- Carries the hand switch of a patient lift on the outside of a vertical 4 mm stainless plate, whose outer face is the datum.
- Switch: M12 bush, 11 mm long, with its axis upright and 15 mm out from the datum. The body below is 32 mm along the plate, 21 mm across and 26 mm deep with its tabs.
- A 1 mm U-shaped cover closes the box. It is 48 mm wide inside, 30 mm deep from the datum over its outside, and 58 mm high, with 2 mm inner corner radii. Its upper edge is level with this part's top.
- Two M4 screws hold the cover through one side, 10 mm from the datum, 13 and 45 mm below the top.
- The plate has a sloping edge: behind this part's top it reaches only about 41 mm from the inner face of the cover's screwed side.
- Wires leave downward.
- Load: a hand grabbing the box, 200 N down at its outer edge.
- Wiped daily; 100 a year.

One bent strip does both jobs: its top carries the switch, and a leg down one side takes the cover's screws. It is laser-cut from 4 mm stainless 304, bent once and welded by its edge to the plate. The upper screw's hole starts only 3 mm from the bend, which would pull it oval, so both M4 holes are drilled and tapped after bending. The leg is welded on its inner side only, since the cover lies flat on its outer face.

The thickness comes from the screws. It gives M4 nearly six turns of thread without inserts, and the switch's 11 mm bush still has room for its nut. The top has a 12.5 mm hole.

The strip is 27 mm wide, which leaves 2 mm to the cover's outer wall and clears its bent corners. The leg's inner face stands 5.5 mm from the switch body. The bottom stays open for the wires.

The 200 N grab puts 200 × 30 = 6 N m on the welded edge. The top alone, which lies on the plate over about 41 × 4 mm, sees about 55 MPa.

The part in build123d (millimetres):

```python
"""Switch bracket.

The plate's outer face is at y = 15, and the switch's axis at x = 1.5, y = 0. The top lies between z = 0 and z = 4.
"""

import math
from build123d import *

CHEEK = 4
BOX_SIZE = (50, 30, 58)
BOX_WALL = 1
BOX_SCREWS, BOX_SCREW_Y, BRACKET_DROP = (-9, -41), 5, 49
SWITCH_X = 1.5
SWITCH_BUSH = 12


def sin(degrees):
    return math.sin(math.radians(degrees))


def cos(degrees):
    return math.cos(math.radians(degrees))


def tangents(path):
    """The straight runs of a band laid round discs (x, y, radius; positive where it turns left): start, end and heading of each."""
    runs = []
    for (x0, y0, r0), (x1, y1, r1) in zip(path, path[1:]):
        step = Vector(x1 - x0, y1 - y0)
        heading = math.degrees(math.atan2(step.Y, step.X) - math.asin((r1 - r0) / step.length))
        right = Vector(sin(heading), -cos(heading))
        runs.append((Vector(x0, y0) + right * r0, Vector(x1, y1) + right * r1, heading))
    return runs


def band(path, thickness, plane=Plane.XY, round_ends=False):
    """Edge view of a bent strip whose middle follows the path."""
    with BuildSketch(plane) as sketch:
        with BuildLine():
            ends = []
            for side in (thickness / 2, -thickness / 2):
                runs = [(a + Vector(sin(h), -cos(h)) * side, b + Vector(sin(h), -cos(h)) * side) for a, b, h in tangents(path)]
                lines = [Line(*run) for run in runs]
                for before, after in zip(lines, lines[1:]):
                    TangentArc(before @ 1, after @ 0, tangent=before % 1)
                ends.append((runs[0][0], runs[-1][1]))
            for a, b, way in zip(*ends, (-(lines[0] % 0), lines[-1] % 1)):
                if round_ends:
                    TangentArc(a, b, tangent=way)
                else:
                    Line(a, b)
        make_face()
    return sketch.sketch


def cross_hole(at, way, d, length=200):
    """Cuts a round hole, centred on a point, in the piece that is being built."""
    with Locations(Plane(at, z_dir=way)):
        Cylinder(d / 2, length, mode=Mode.SUBTRACT)


BOX_INSIDE = BOX_SIZE[0] / 2 - BOX_WALL
BRACKET_PATH = [(CHEEK / 2 - BOX_INSIDE, -BRACKET_DROP, 0), (2 * CHEEK - BOX_INSIDE, -CHEEK, -1.5 * CHEEK), (BOX_INSIDE - 0.2, CHEEK / 2, 0)]
BRACKET_WIDTH = BOX_SIZE[1] - 3 * BOX_WALL

with BuildPart() as part:
    extrude(band(BRACKET_PATH, CHEEK, Plane.XZ.offset(-BOX_SIZE[1] / 2)), BRACKET_WIDTH, dir=(0, -1, 0))
    with Locations((SWITCH_X, 0)):
        Hole(SWITCH_BUSH / 2 + 0.25)
    for z in BOX_SCREWS:
        cross_hole((-BOX_INSIDE, BOX_SCREW_Y, z), (1, 0, 0), 4, 4 * CHEEK)

result = part.part
```
